- Half of a toy robot's wheel: two sit side by side on each end of the axle, facing the same way.
- Axle end: 2 mm steel, 2.2 mm over its knurl, pressed in with a bench vice. It reaches 6.8 mm into the pair.
- Each half carries a rubber ring of 22 mm bore, 1.3 mm wall and 1.8 mm width, which must not creep off sideways.
- A 23 mm gear on the same axle must clear the floor.
- A pair may be at most 8 mm wide.
- Load up to 0.6 N; torque up to 2.5 mN m, reversing.
- The outer side is on show.
- 4,000 a year.

The ring needs a shoulder on both sides, so the rim has a groove 1.9 mm wide with a floor of 22.6 mm, which stretches the ring by under 3 %. The flanges are 24 mm across. The groove is an undercut, and the mould needs slides for it; 4,000 identical halves a year make that worth having.

Each half is 3.7 mm wide, so a pair is 7.4 mm. A flat 1 mm web closes the outer side. Behind it stand a 4.5 mm hub and a rim with about 1.1 mm under the groove, both with 1 degree of draft. Four 0.8 mm gussets slope from hub to rim and keep the thin web from dishing when the hub is pressed on.

The 1.95 mm bore has a 0.5 mm long lead-in at each end. Acetal is tough enough to hold such a press fit.

CAD program (CadQuery, mm):

```python
"""Pulley. Half a wheel: a flat web on z = 0, a grooved rim, and a hub on four gussets."""

import math
import cadquery as cq

AXLE_D = 2
PRESS = 0.05  # the bore is so much under the axle's end
BORE_MOUTH, BORE_LEAD = 0.2, 0.5  # a press bore's lead-in, which clears the knurl's crests: across and along
LEAD_IN, DRAFT, BLEND = 0.3, 1, 0.4
PULLEY_D, PULLEY_W, PULLEY_WEB, PULLEY_RIM_D, PULLEY_HUB_D = 24, 3.7, 1, 20.4, 4.5
RIB_T, RIB_TOE, RIBS = 0.8, 0.5, 4
GROOVE_D, GROOVE_W = 22.6, 1.9


def shaft_bore(d, length):
    """A press bore along z, with a lead-in at each end."""
    r = (d - PRESS) / 2
    return (
        cq.Workplane("XZ")
        .polyline([(0, 0), (r + BORE_MOUTH, 0), (r, BORE_LEAD), (r, length - BORE_LEAD), (r + BORE_MOUTH, length), (0, length)])
        .close()
        .revolve(360, (0, 0, 0), (0, 1, 0))
    )


def pulley_gusset():
    """A rib along +x that falls from the hub to the rim, blended into the web."""
    toe, crest = GROOVE_D / 2 - RIB_T, PULLEY_W - LEAD_IN
    foot, side = RIB_T / 2 + 1.5 * BLEND, RIB_T / 2
    section = (
        cq.Workplane("YZ")
        .moveTo(-foot, 0)
        .lineTo(foot, 0)
        .lineTo(foot, PULLEY_WEB)
        .lineTo(side + BLEND, PULLEY_WEB)
        .tangentArcPoint((side, PULLEY_WEB + BLEND), relative=False)
        .lineTo(side, PULLEY_W)
        .lineTo(-side, PULLEY_W)
        .lineTo(-side, PULLEY_WEB + BLEND)
        .tangentArcPoint((-side - BLEND, PULLEY_WEB), relative=False)
        .lineTo(-foot, PULLEY_WEB)
        .close()
        .extrude(toe)
    )
    outline = (
        cq.Workplane("XZ")
        .polyline([(0, 0), (toe, 0), (toe, PULLEY_WEB + RIB_TOE), (PULLEY_HUB_D / 2, crest), (0, crest)])
        .close()
        .extrude(PULLEY_HUB_D, both=True)
    )
    return section.intersect(outline)


lean = (PULLEY_W - PULLEY_WEB) * math.tan(math.radians(DRAFT))
flange, bore, gusset = (PULLEY_W - GROOVE_W) / 2, shaft_bore(AXLE_D, PULLEY_W), pulley_gusset()
pulley = (
    cq.Workplane("XZ")
    .polyline([
        (0, 0), (PULLEY_D / 2, 0), (PULLEY_D / 2, flange), (GROOVE_D / 2, flange),
        (GROOVE_D / 2, flange + GROOVE_W), (PULLEY_D / 2, flange + GROOVE_W),
        (PULLEY_D / 2, PULLEY_W), (PULLEY_RIM_D / 2 + lean, PULLEY_W), (PULLEY_RIM_D / 2, PULLEY_WEB),
        (PULLEY_HUB_D / 2 + lean, PULLEY_WEB), (PULLEY_HUB_D / 2, PULLEY_W), (0, PULLEY_W),
    ])
    .close()
    .revolve(360, (0, 0, 0), (0, 1, 0))
)
pulley = (
    pulley.edges("%CIRCLE")
    .filter(lambda e: e.radius() > PULLEY_D / 2 - 0.01 and abs(e.Center().z - PULLEY_W / 2) > GROOVE_W / 2 + 0.01)
    .fillet(LEAD_IN)
)
pulley = pulley.edges("%CIRCLE").filter(lambda e: abs(e.Center().z - PULLEY_WEB) < 0.01).fillet(BLEND)
pulley = pulley.edges("%CIRCLE").filter(lambda e: abs(e.radius() - GROOVE_D / 2) < 0.01).fillet(BLEND / 2)
for k in range(RIBS):
    pulley = pulley.union(gusset.rotate((0, 0, 0), (0, 0, 1), k * 360 / RIBS))

result = pulley.cut(bore)
```
